Two axes of our wafer robot each pair a strain wave reducer with a servo. Please design the housing that joins each pair; we need 40 a year. Sizes are in mm, heights from the reducer's flange face.

The reducer has a 54 pilot reaching 26 down, and eight M3 screws on 64 in its 74 flange. A rigid hub on its input lies 30.5 to 38.5 down; its screw heads end at 41.5. Its set screw, 35.5 down, is tightened last. The servo points up, with a 30 pilot, four M4 screws on 46, and a shaft keyed from 9 to 23 above its face.

One unit hangs in a platform's 74 bore, the other under a ring inside a 94 tube. Both mounts have four M4 threads on 85, the first at 45°. At radius 41 a 3.4 hose bush passes at 18.5°, and a switch lead, which can't be threaded through, at 26.5°. Peak torque is 28 N m.

A rigid hub joins the two shafts, so this housing alone has to line them up. Both pilot seats, 54 and 30 mm, are therefore bored to H7 in one chucking. The part is turned from 6061-T6 and anodised.

At 50 mm deep, the servo's key lies 27 to 41 mm down and covers the whole hub. The 6 mm floor then stays 2.5 mm clear of the hub's screw heads. The wall is 10 mm thick, because the reducer's M3 threads go into its end.

The 73.95 mm body slides into the platform, and the 93 mm flange passes the 94 mm tube. At peak torque each mounting screw takes 28/(4 × 0.0425) = 165 N.

A 5 mm hole through the wall, 35.5 mm down, lets a key reach the set screw with both units in place. The flange has a 3.3 mm hole that grips the hose bush, and a 4 mm slot, open at the rim, into which the switch lead is laid.

The model, in FreeCAD:

```python
"""Motor cup. It carries a reducer on z = 0 and its servo underneath, each in an H7 bore."""

import math

import FreeCAD as App
import Part
from FreeCAD import Vector

UP, DOWN = Vector(0, 0, 1), Vector(0, 0, -1)
PITCH = {3: 0.5, 4: 0.7, 5: 0.8, 6: 1, 8: 1.25, 12: 1.75}
CLEAR = {3: 3.4, 4: 4.5, 5: 5.5, 6: 6.6}
LEAD_IN = 0.5  # the usual chamfer
SLIP = 0.05


def polar(radius, angle, z=0):
    turn = math.radians(angle)
    return Vector(radius * math.cos(turn), radius * math.sin(turn), z)


def pair(half, middle=0):
    return (middle - half, middle + half)


def circle(across, count, z, start=0):
    return [polar(across / 2, start + 360 * k / count, z) for k in range(count)]


CUP_D, CUP_L, CUP_FLANGE, CUP_T = 74, 50, 93, 6
SERVO_SCREWS = circle(46, 4, -CUP_L, start=45)
REDUCER_IN = -32.5
CUP_SCREWS = circle(85, 4, 0, start=45)
REDUCER_SCREWS = circle(64, 8, 0)
INPUT_HUB_T = 6
KEY_HOLE, KEY_HOLE_D = circle(CUP_D, 1, REDUCER_IN - INPUT_HUB_T / 2, start=120), 5
TUBE_HOLE = 3.3
TUBE_TURN, LEAD_TURN = pair(4, 22.5)
RISER_R = 41
LEAD_NOTCH_W = 4


def drill(shape, places, across, depth, way=DOWN):
    for place in places:
        shape = shape.cut(Part.makeCylinder(across / 2, depth, place, way))
    return shape


def tap(shape, places, size, depth):
    """A blind metric thread, with its core hole three pitches deeper."""
    shape = drill(shape, places, size, depth)
    return drill(shape, places, size - PITCH[size], depth + 3 * PITCH[size])


def turned(*profile):
    """The outline (radius, z), revolved about z. A third size chamfers that corner."""
    corners = [Vector(corner[0], 0, corner[1]) for corner in profile]
    points = []
    for i, corner in enumerate(profile):
        here = corners[i]
        if len(corner) == 3:
            for other in (corners[i - 1], corners[(i + 1) % len(corners)]):
                step = (other - here).normalize()
                points.append(here + step * corner[2])
        else:
            points.append(here)
    face = Part.Face(Part.makePolygon(points + points[:1]))
    return face.revolve(Vector(0, 0, 0), UP, 360)


body, rim = (CUP_D - SLIP) / 2, CUP_FLANGE / 2
cup = turned((15, -CUP_L, LEAD_IN), (body, -CUP_L, 1), (body, -CUP_T), (rim, -CUP_T, 0.3), (rim, 0, 0.3), (27, 0, LEAD_IN), (27, CUP_T - CUP_L),
             (15, CUP_T - CUP_L))
cup = drill(cup, CUP_SCREWS, CLEAR[4], CUP_T)
cup = drill(cup, [polar(RISER_R, TUBE_TURN)], TUBE_HOLE, CUP_T)

# the home switch's lead is laid in from the rim
half = LEAD_NOTCH_W / 2
a = Vector(RISER_R, half, -CUP_T)
b = Vector(RISER_R, -half, -CUP_T)
c = Vector(RISER_R + 16, -half, -CUP_T)
d = Vector(RISER_R + 16, half, -CUP_T)
outline = Part.Wire([
    Part.Arc(a, Vector(RISER_R - half, 0, -CUP_T), b).toShape(),
    Part.LineSegment(b, c).toShape(),
    Part.LineSegment(c, d).toShape(),
    Part.LineSegment(d, a).toShape(),
])
notch = Part.Face(outline).extrude(Vector(0, 0, CUP_T))
cup = cup.cut(notch.rotated(Vector(0, 0, 0), UP, LEAD_TURN))

cup = tap(cup, REDUCER_SCREWS, 3, 8)
cup = drill(cup, KEY_HOLE, KEY_HOLE_D, 13, polar(-1, 120))  # the key reaches the hub's set screw here
cup = drill(cup, SERVO_SCREWS, 4, CUP_T, UP)  # M4

result = cup.removeSplitter()
Part.show(result)
```
